Holds a pair of thrust bearings in their block, carries a shaft seal, and is the seat of a holding brake. Datum: rear face of the bearings' outer rings, rearward positive; angles from the block's side.

- Outer rings: 85 mm outside; their total width varies a little.
- Aluminium block: 85 mm bore, 108 mm boss ending at 2.2. Three windows cut the boss at 52°, 128° and 308°, between radii 48 and 62, each 26 mm wide.
- Seal 55 × 72 × 8 on a 55 mm track that runs from 0 to 12.
- Brake: flat face at 22, 40 mm thick, three M5 × 50 screws on a 96 circle at 60°, 180° and 300°.
- Leads 2.6 mm thick pass at radius 59.
- Load: up to 13.4 kN rearward from the bearings, on and off with each stroke.
- Needed: 300 a year.

The whole push of the cylinder lands on this ring, so it is steel: C45, turned from tube, drilled and blackened.

A 3 mm spigot enters the block's bore and presses on the outer rings. The block ends at 2.2 mm, so a gap of 0.8 mm stays open under the flange. The ring therefore clamps the bearings even when they come a little narrow.

Six M6 screws on a 96 mm circle take 13.4 / 6 = 2.2 kN each. Set at 30° and every 60° from there, they miss the block's windows and the brake's screws. Their heads sink into 13.5 mm counterbores, which leave the rear face flat for the brake and 5.5 mm of steel under each head.

The outside is 112 mm, clear of the leads. With an 80 mm bore behind the seal it leaves 2.5 mm on either side of the counterbores. The seal sits in a 72 mm bore against a thin lip.

CAD program (build123d, mm):

```python
"""Clamp ring."""

import math
from build123d import *

BREAK, LEAD_IN, BORE_LEAD_IN = 0.3, 0.5, 1
SLIP = 0.04
PITCH = {3: 0.5, 4: 0.7, 5: 0.8, 6: 1, 8: 1.25, 10: 1.5}
CLEARANCE = {3: 3.4, 4: 4.5, 5: 5.5, 6: 6.6, 8: 9, 10: 11}
DRILL_ANGLE = 118
THRUST_D = 85
SHAFT_SEAL_D = 72
SHAFT_SEAL_AT = 1.5
SHAFT_SEAL_SEAT_L = 9
SHAFT_SEAL_STOP_D = 68
CLAMP_D = 112
CLAMP_BORE = 80
CLAMP_L = 22
CLAMP_SPIGOT_L = 3
CLAMP_M = 6
CLAMP_PCD = 96
CLAMP_SCREWS = 6
CLAMP_CBORE_D = 11
CLAMP_CBORE_DEPTH = 13.5
BRAKE_M = 5
BRAKE_SCREWS = 3
BRAKE_THREAD, BRAKE_DRILL = 12, 14.5


def chamfered(profile, inside=False):
    """(x, diameter) along a turned profile, front to rear; a third number chamfers that corner."""
    out = 2 if inside else -2
    padded = [(profile[0][0], profile[0][1] + out), *profile, (profile[-1][0], profile[-1][1] + out)]
    points = []
    for before, (x, d, *chamfer), after in zip(padded, padded[1:], padded[2:]):
        for near in (before, after) if chamfer else ():
            along = chamfer[0] / math.hypot(near[0] - x, (near[1] - d) / 2)
            points.append((x + (near[0] - x) * along, d + (near[1] - d) * along))
        if not chamfer:
            points.append((x, d))
    return points


def half_section(outside=None, inside=None):
    """What lies between two turned profiles, or between one of them and the axis."""
    upper = chamfered(outside) if outside else chamfered(inside, True)
    lower = chamfered(inside, True) if outside and inside else [(upper[0][0], 0), (upper[-1][0], 0)]
    with BuildSketch(Plane.XY, mode=Mode.PRIVATE) as section:
        Polygon(*[(x, d / 2) for x, d in lower + upper[::-1]], align=None)
    return section.sketch


def circle_of(count, pcd, start=0):
    return [(pcd / 2 * math.cos(a), pcd / 2 * math.sin(a)) for a in (math.radians(start + 360 * k / count) for k in range(count))]


def rear_face(x, places):
    return Locations(*[Plane((x, y, z), z_dir=(1, 0, 0)).location for y, z in places])


class BlindHole(BasePartObject):
    """A drilled hole with its point, opened to a tapped or reamed size for part of its depth."""

    def __init__(self, drill, drill_depth, size=None, depth=None):
        point = drill / 2 / math.tan(math.radians(DRILL_ANGLE / 2))
        mouth = [(size / 2, 0), (size / 2, -depth), (drill / 2, -depth)] if size else [(drill / 2, 0)]
        corners = [(0, 0), *mouth, (drill / 2, -drill_depth), (0, -drill_depth - point)]
        section = Face(Wire.make_polygon([(r, 0, z) for r, z in corners]))
        super().__init__(Solid.revolve(section, 360, Axis.Z), mode=Mode.SUBTRACT)


def tap_drill(size):
    return round(size - PITCH[size] + 0.01, 1)


def tapped_hole(size, depth, drill_depth):
    return tap_drill(size), drill_depth, size, depth


CLAMP_HOLES = circle_of(CLAMP_SCREWS, CLAMP_PCD, 30)
CLAMP_OUTSIDE = [(0, THRUST_D - 2 * SLIP, LEAD_IN), (CLAMP_SPIGOT_L, THRUST_D - 2 * SLIP), (CLAMP_SPIGOT_L, CLAMP_D, LEAD_IN), (CLAMP_L, CLAMP_D, LEAD_IN)]
CLAMP_INSIDE = [(0, SHAFT_SEAL_STOP_D, BREAK), (SHAFT_SEAL_AT, SHAFT_SEAL_STOP_D), (SHAFT_SEAL_AT, SHAFT_SEAL_D), (SHAFT_SEAL_AT + SHAFT_SEAL_SEAT_L, SHAFT_SEAL_D, BORE_LEAD_IN),
                (SHAFT_SEAL_AT + SHAFT_SEAL_SEAT_L, CLAMP_BORE), (CLAMP_L, CLAMP_BORE, BREAK)]
BRAKE_HOLES = circle_of(BRAKE_SCREWS, CLAMP_PCD, 60)

with BuildPart() as ring:
    revolve(half_section(CLAMP_OUTSIDE, CLAMP_INSIDE), Axis.X)
    with rear_face(CLAMP_L, CLAMP_HOLES):
        CounterBoreHole(CLEARANCE[CLAMP_M] / 2, CLAMP_CBORE_D / 2, CLAMP_CBORE_DEPTH)
    with rear_face(CLAMP_L, BRAKE_HOLES):
        BlindHole(*tapped_hole(BRAKE_M, BRAKE_THREAD, BRAKE_DRILL))

result = ring.part
```
